Design a skid for the underside of a home robot. The robot's 40 mm castor rollers climb edges up to 8 mm. When it meets a higher edge, up to 14 mm, the skid must slide up it and leave the roller the last 8 mm.

- Datum: the floor point level with the roller's contact; y rearward, z up. The robot drives toward −y and sometimes reverses.
- Mounting face: the robot's floor at z 30, with two holes cored 2.2 mm for 2.9 mm thread-forming screws at x ±10, y −16.
- The castor swivels about a vertical axis 53 mm to one side, at y −12. Keep its 32 mm radius free. The same skid serves castors on either side.
- Rugs must pass beneath without touching.
- Worst load on one skid: 50 N down and 67 N rearward.
- Four per robot, 8,000 a year.

Low friction decides the material: acetal slides on wood, metal and stone edges without grease. At 8,000 a year it is injection moulded.

The shape is a narrow keel, 11 mm wide, with its sole 8 mm above the floor. That clears rugs, and is the height the roller can climb. The front ramp rises at about 21° and runs straight to z 14.4, above the highest edge. With friction of 0.2, lifting 50 N takes 50 × tan(21° + 11°) = 31 N of push. The rear slope is meant for reversing. It rises at about 22° and runs straight to z 14.

The roller and the drive's push set the side outline:

- Forward, the roller's front meets an 8 mm edge at y −16, so the ramp's foot is at y −18. With its foot at y −11, the roller would take over with about 10.5 mm still to climb.
- In reverse, the castor turns its roller to y −24, where it meets an 8 mm edge at y −8, so the sole runs on to y −7. A shorter slope of 35° would take 50 × tan(35° + 11°) = 52 N on each skid. A straight edge meets two skids at once, and their 104 N is more than the 67 N that the drive can push. If that slope ended at z 13.5, a 14 mm edge would even meet the rounded corner above it, where it is about 64° steep and takes 50 × tan(64° + 11°) = 187 N. The 22° slope takes 50 × tan(22° + 11°) = 32 N on each skid, 65 N on two.

Reversing over a high edge stays open, because the tyres can't push 65 N backward. The drive's springs and weight press the two tyres down with about 60 N in all. Its pivot is 100 mm ahead of their contact and 69 mm up, so each newton of backward push takes 0.69 N off that. With a grip of 0.8, the push ends at 0.8 × 60 / (1 + 0.8 × 0.69) = 31 N. That slides two skids up under 24 N each, but not under 50 N. For 50 N the slope would have to be about 6° and nearly 60 mm long, and the robot's floor has no room for it. The roller's last 8 mm are harder still. It meets the edge 16 mm along from its axle and 12 mm below it, so each newton of load takes 16 / 12 = 1.33 N of push. In reverse, 31 N lifts two rollers under 12 N each. Forward, the drive's 67 N lifts them under 25 N each, but not under 50 N. The lead engineer must choose: either the robot turns round and takes edges forward only, or its drive is changed to press harder in reverse. Try both ways, over 8 mm and 14 mm edges, with the laden robot before the mould is cut.

Two ears, 29 mm across in all, carry the screws and stay clear of the castor on either side. The keel is hollow and open at the top, with 2.5 mm walls, so it cools evenly and leaves a plain two-part mould. The flanks have 1° of draft, and the sole's edges are rounded to 3.5 mm so that they don't catch in carpet.

CAD program (FreeCAD, mm):

```python
"""Sill runner."""

import FreeCAD as App
import Part
from FreeCAD import Vector
import math

Z = Vector(0, 0, 1)
SIDES = (1, -1)  # the robot's left (+x), then its right


def tan(degrees):
    return math.tan(math.radians(degrees))


def paired(*points):
    """Each point and its mirror image across the middle plane."""
    return [Vector(s * p[0], *p[1:]) for p in points for s in SIDES]


WALL = 2.5
DRAFT = 1.5
TUB_Z = 30
SCREW_SEATS = {2.2: (1.7, 4.8, 2.6, 5.5), 2.9: (2.3, 6, 3.4, 7), 3.5: (2.8, 7, 4, 8.4), 4.2: (3.3, 8.4, 4.6, 9.6)}
# The sole spans y -16 to -8, where the roller meets an edge of 8 on the way forward and in reverse
RUNNER_LINE = [(-40, TUB_Z), (-38, 15.5), (-18, 8), (-7, 8), (11, 15.3), (12, TUB_Z)]  # from the roller's contact; above the floor
RUNNER_WIDTH = 11
RUNNER_EDGE = 3.5
RUNNER_EAR = 9
RUNNER_HOLES = paired((10, -16, TUB_Z))


def polygon_face(points):
    return Part.Face(Part.makePolygon(points + points[:1]))


def runner_skin(inset):
    """A keel with drafted flanks and a rounded sole, open above."""
    (front, top), *sole, (back, _) = RUNNER_LINE
    line = [(front, top + 10), *sole, (back, top + 10)]
    side = polygon_face([Vector(-RUNNER_WIDTH, y, z) for y, z in line])
    if inset:
        side = side.makeOffset2D(-inset)
    skin = side.extrude(Vector(2 * RUNNER_WIDTH, 0, 0))
    corners = [e for e in skin.Edges if abs(e.CenterOfMass.x) < 0.01 and e.CenterOfMass.z < top]
    skin = skin.makeFillet(5 - inset, corners)

    # The drafted flanks and the flat top
    half = RUNNER_WIDTH / 2 - inset
    low = half - top * tan(1)
    high = half + inset * tan(1)
    section = polygon_face([
        Vector(-low, front - 5, 0),
        Vector(low, front - 5, 0),
        Vector(high, front - 5, top + inset),
        Vector(-high, front - 5, top + inset),
    ])
    skin = skin.common(section.extrude(Vector(0, back - front + 10, 0)))

    # All edges of the flanks but the top ones
    edges = [e for e in skin.Edges if abs(e.CenterOfMass.x) > 1 and e.CenterOfMass.z < top - 1]
    return skin.makeFillet(RUNNER_EDGE - inset, edges)


def runner_ears():
    """A slot-shaped plate under the tub, which narrows downwards by its draft."""
    x, y, _ = RUNNER_HOLES[0]
    r_top = RUNNER_EAR / 2
    r_bottom = r_top - WALL * tan(DRAFT)
    bottom = TUB_Z - WALL
    middle = polygon_face([
        Vector(-x, y - r_bottom, bottom),
        Vector(-x, y + r_bottom, bottom),
        Vector(-x, y + r_top, TUB_Z),
        Vector(-x, y - r_top, TUB_Z),
    ]).extrude(Vector(2 * x, 0, 0))
    ends = []
    for s in SIDES:
        base = Vector(s * x, y, bottom)
        end = Part.makeCone(r_bottom, r_top, WALL, base, Z, 180)
        ends.append(end.rotated(base, Z, -90 * s))
    return middle.multiFuse(ends).removeSplitter()


runner = runner_skin(0).fuse(runner_ears()).removeSplitter()
runner = runner.cut(runner_skin(WALL))
for at in RUNNER_HOLES:
    runner = runner.cut(Part.makeCylinder(SCREW_SEATS[2.9][2] / 2, WALL, at, -Z))

result = runner
Part.show(result)
```
